A quadcopter's battery slides in from the tail and must stay put through crashes; this piece encloses it from above. Datum: the rotors' centre on top of the 2 mm frame plate (mm; y aft, z up). The pack is 24 x 60 x 16, each within 1, weighs 45 g and lies on a floor at z = 1.9 with its rear end at y = 51. Foam pads 12 x 10 x 6 take up play in front and on top. A latch bolt spans x = ±14.2 from y = 51 to 53, its top 3.4 above the floor; it tips 12 degrees as it sinks, and passes on up to 20 N aft. M2 threads wait in the plate at (±16.2, -7) and (±16.2, 12). A soft cover's tail rests at x = ±9.6, y = 54.3, z = 22.3, sloping 14 degrees, on 2 mm rubber pins. A 20 x 12.7 receiver sticks on top. Ahead, a bracket stands at y = -15.2. Yearly need: 20,000.

The pack has to be held on three sides, gripped by fingers and let out at the tail. That makes a tunnel, moulded in PC-ABS with 1.1 mm walls.

Inside it is 25.5 mm wide at the ceiling and 26.1 mm at the floor. The widest pack passes, and the taper lets the core draw downward. The same core fills the windows and slots in the walls, so no slides are needed. The mouth flares to lead the pack in.

Each wall has a window from y = 16 to 44.5 for finger and thumb, and a slot in which the latch bolt bears. The slot's rear edge slants to let the bolt tip. The roof rises locally to seat the upper pad.

Two 1.2 mm ears carry the cover's tail at its own slope. The flanges are 2.1 mm thick: with 1.9 mm of floor and 2 mm of plate, an M2 x 6 screw ends flush below.

CAD program (CadQuery, mm):

```python
"""Battery holder. A tunnel over the floor, open at the tail. It carries the receiver and, on two ears, the canopy's tail. Here z = 0 lies 35 mm below the top of the frame plate"""

from math import cos, radians, sin, tan
import cadquery as cq

PLATE_Z, PLATE_T = 33, 2
DECK = PLATE_Z + PLATE_T
M2_CLEAR = 2.2
BOSS_D = 4.2
DRAFT = 1
CORNER_R = 2.5
CANOPY_WALL = 1.2
PEAK = (12.9, 7.4, 70.4)
TAIL = (12.3, 62.8, 56.4)
CREASE_PEAK = (16.4, 9, 63.2)
PIN_AT = (9.6, 54.6)
PIN_HOLE = 2.3
BATTERY = (24, 60, 16)
BATTERY_Y = 21
BATTERY_FRONT, BATTERY_END = BATTERY_Y - BATTERY[1] / 2, BATTERY_Y + BATTERY[1] / 2
BAY_PLAY = 1.5  # in width and height; the bay takes packs of 23 to 25 by 58 to 61.5 by 15 to 17
FLOOR_T = 1.2
FLOOR_RIB = 0.7
BATTERY_Z = DECK + FLOOR_RIB + FLOOR_T
CEILING = BATTERY_Z + BATTERY[2] + BAY_PLAY
FOAM = (12, 10, 6)
FRONT_SQUEEZE = 1.8
TOP_SQUEEZE = 1.4
TOP_PAD_Y, TOP_PAD_SLANT, PAD_PLAY = 27, 6, 0.6
HOLDER_WALL, HOLDER_ROOF_END, HOLDER_END, HOLDER_END_Z, HOLDER_FLARE = 1.1, 48.5, 57, 44, (0.6, 1.8)
HOLDER_TOP = CEILING + HOLDER_WALL
HOLDER_R, FLANGE_R = HOLDER_WALL / 2, 0.3  # inside corners, with one wall more outside; the flanges' roots, clear of the screw heads
HOLDER_LEAN = (CEILING - BATTERY_Z) * tan(radians(DRAFT))
HOLDER_HALF = (BATTERY[0] + BAY_PLAY) / 2 + HOLDER_LEAN + HOLDER_WALL
HOLDER_FRONT = BATTERY_FRONT - FOAM[2] + FRONT_SQUEEZE - HOLDER_LEAN / 2 - HOLDER_WALL
FLANGE_X, FLANGE_Y, FLANGE_T = 16.2, (-7, 12), 2.1
FINGER_WINDOW = [(16, BATTERY_Z), (18, 48), (43, 48), (44.5, BATTERY_Z)]
LATCH_BARB = 3.4
LATCH_PLAY = 0.3
BOLT_DEPTH = 2
BOLT_SWING = 12
EAR_X, EAR_W, EAR_KNEE, EAR_END, EAR_T = 6.2, 5.7, 51.2, 57.4, 1.2


def facet(a, b, c, outward=(1, 0, 1)):
    """The plane through three corners, facing out of the shell."""
    a, b, c = cq.Vector(a), cq.Vector(b), cq.Vector(c)
    normal = (b - a).cross(c - a)
    return cq.Plane(origin=a, normal=normal if normal.dot(cq.Vector(outward)) > 0 else normal * -1)


def across(corner):
    return (-corner[0], *corner[1:])


def above(plane, offset=0):
    """A block that covers all on the outer side of a plane."""
    return cq.Workplane(plane).workplane(offset=offset).rect(300, 300).extrude(100)


def both_ways(half):
    """An outline from its right half."""
    return [*half, *[(-u, v) for u, v in reversed(half)]]


TOP_SEAT = cq.Plane(
    origin=(0, TOP_PAD_Y, BATTERY_Z + BATTERY[2] + FOAM[2] - TOP_SQUEEZE),
    xDir=(1, 0, 0),
    normal=(0, -sin(radians(TOP_PAD_SLANT)), cos(radians(TOP_PAD_SLANT))),
)
ROOF = facet(PEAK, across(PEAK), TAIL)
REAR_BEVEL = facet(PEAK, TAIL, CREASE_PEAK)


def roof_z(y, depth=0):
    """The height of the canopy's rear roof, or of a plane so far inside it."""
    return PEAK[2] - (ROOF.zDir.y * (y - PEAK[1]) + depth) / ROOF.zDir.z


def under_roof(x, y, depth):
    """Where a pin's axis passes so far inside the roof."""
    return (cq.Vector(x, y, roof_z(y)) - ROOF.zDir * depth).toTuple()


def holder_hull(inset=0):
    """The tunnel with the raised seat of its top pad, or the room in it."""
    radius = HOLDER_R + HOLDER_WALL - inset
    width, depth = (side + 2 * (PAD_PLAY + HOLDER_WALL - inset) for side in FOAM[:2])
    seat = (
        cq.Workplane("XY", origin=(0, TOP_PAD_Y + PAD_PLAY / 2, CEILING))
        .rect(width, depth)
        .extrude(FOAM[2], taper=DRAFT)
        .cut(above(TOP_SEAT, HOLDER_WALL - inset))
        .edges("not(<Z)")
        .fillet(radius)
    )
    hull = (
        cq.Workplane("XY", origin=(0, HOLDER_END, BATTERY_Z))
        .rect(2 * (HOLDER_HALF - inset), 2 * (HOLDER_END - HOLDER_FRONT - inset))
        .extrude(HOLDER_TOP - inset - BATTERY_Z, taper=DRAFT)
        .cut(above(cq.Plane(origin=(0, HOLDER_END, BATTERY_Z), xDir=(1, 0, 0), normal=(0, 1, 0))))
        .edges("not(<Z or >Y)")
        .fillet(radius)
        .union(seat)
    )
    seat_root = hull.faces("+Z").val().innerWires()[0].Edges()
    return hull.newObject(seat_root).fillet(HOLDER_R + inset)


def holder_flare():
    """The lead-in at the tunnel's mouth."""
    inner = HOLDER_HALF - HOLDER_WALL
    corners = [(inner, HOLDER_END - HOLDER_FLARE[1]), (inner + 1.5 * HOLDER_FLARE[0], HOLDER_END + HOLDER_FLARE[1] / 2)]
    return (
        cq.Workplane("XY", origin=(0, 0, BATTERY_Z))
        .polyline(both_ways(corners))
        .close()
        .extrude(CEILING - BATTERY_Z, taper=DRAFT)
    )


def crosswise(corners):
    """A side view's outline, extruded through both walls."""
    return cq.Workplane("YZ", origin=(-20, 0, 0)).polyline(corners).close().extrude(40)


def wall_openings():
    """In each wall a window, through which finger and thumb slide the pack out, and a slot for the latch's bolt."""
    front, rear, top = BATTERY_END - LATCH_PLAY, BATTERY_END + BOLT_DEPTH + LATCH_PLAY / 3, BATTERY_Z + LATCH_BARB + LATCH_PLAY
    window = crosswise(FINGER_WINDOW).edges("|X and >Z").fillet(CORNER_R)
    slot = crosswise([
        (front - LATCH_PLAY, BATTERY_Z),
        (rear + (top - BATTERY_Z) * tan(radians(BOLT_SWING)), BATTERY_Z),
        (rear, top),
        (front, top),
    ])
    return window.union(slot)


def ear_underside():
    return [(HOLDER_ROOF_END, CEILING), *[(y, roof_z(y, CANOPY_WALL + EAR_T)) for y in (EAR_KNEE, EAR_END)]]


back = [
    *[(y, roof_z(y, CANOPY_WALL)) for y in (EAR_END, EAR_KNEE - EAR_T / 2)],
    (HOLDER_ROOF_END - EAR_T / 2, HOLDER_TOP),
    (HOLDER_ROOF_END - EAR_T, CEILING),
]
ear = cq.Workplane("YZ", origin=(EAR_X, 0, 0)).polyline([*ear_underside(), *back]).close().extrude(EAR_W)
for x, way in ((EAR_X, -1), (EAR_X + EAR_W, 1)):
    ear = ear.cut(above(cq.Plane(origin=(x, 0, CEILING), xDir=(0, 1, 0), normal=(way, 0, tan(radians(DRAFT))))))
ear = ear.cut(
    cq.Workplane("XY", origin=under_roof(*PIN_AT, CANOPY_WALL + EAR_T / 2)).cylinder(3 * EAR_T, PIN_HOLE / 2)
)

flange_reach = FLANGE_X - HOLDER_HALF + HOLDER_WALL / 2
flanges = (
    cq.Workplane("XY", origin=(0, 0, BATTERY_Z))
    .pushPoints([(FLANGE_X, y) for y in FLANGE_Y])
    .circle(BOSS_D / 2)
    .extrude(FLANGE_T)
    .pushPoints([(FLANGE_X - flange_reach / 2, y) for y in FLANGE_Y])
    .rect(flange_reach, BOSS_D)
    .extrude(FLANGE_T)
    .pushPoints([(FLANGE_X, y) for y in FLANGE_Y])
    .circle(M2_CLEAR / 2)
    .cutBlind(FLANGE_T)
)

mouth = [
    (HOLDER_ROOF_END, HOLDER_TOP),
    (HOLDER_ROOF_END, CEILING),
    (HOLDER_END - HOLDER_LEAN / 2, HOLDER_END_Z),
    (HOLDER_END, BATTERY_Z),
    (EAR_END, BATTERY_Z),
    (EAR_END, HOLDER_TOP),
]
holder = (
    holder_hull()
    .cut(holder_hull(HOLDER_WALL))
    .cut(holder_flare())
    .cut(crosswise(mouth))
    .cut(wall_openings())
)
for part in (ear, flanges):
    holder = holder.union(part).union(part.mirror("YZ"))


def is_flange_root(edge):
    center = edge.Center()
    return (
        abs(center.x) < HOLDER_HALF
        and center.y < FINGER_WINDOW[0][0]
        and BATTERY_Z + FLANGE_T / 4 < center.z < BATTERY_Z + 1.5 * FLANGE_T
    )


holder = holder.edges().filter(is_flange_root).fillet(FLANGE_R)
bevel = above(REAR_BEVEL, -CANOPY_WALL - 0.1)
holder = holder.cut(bevel).cut(bevel.mirror("YZ"))

result = holder
```
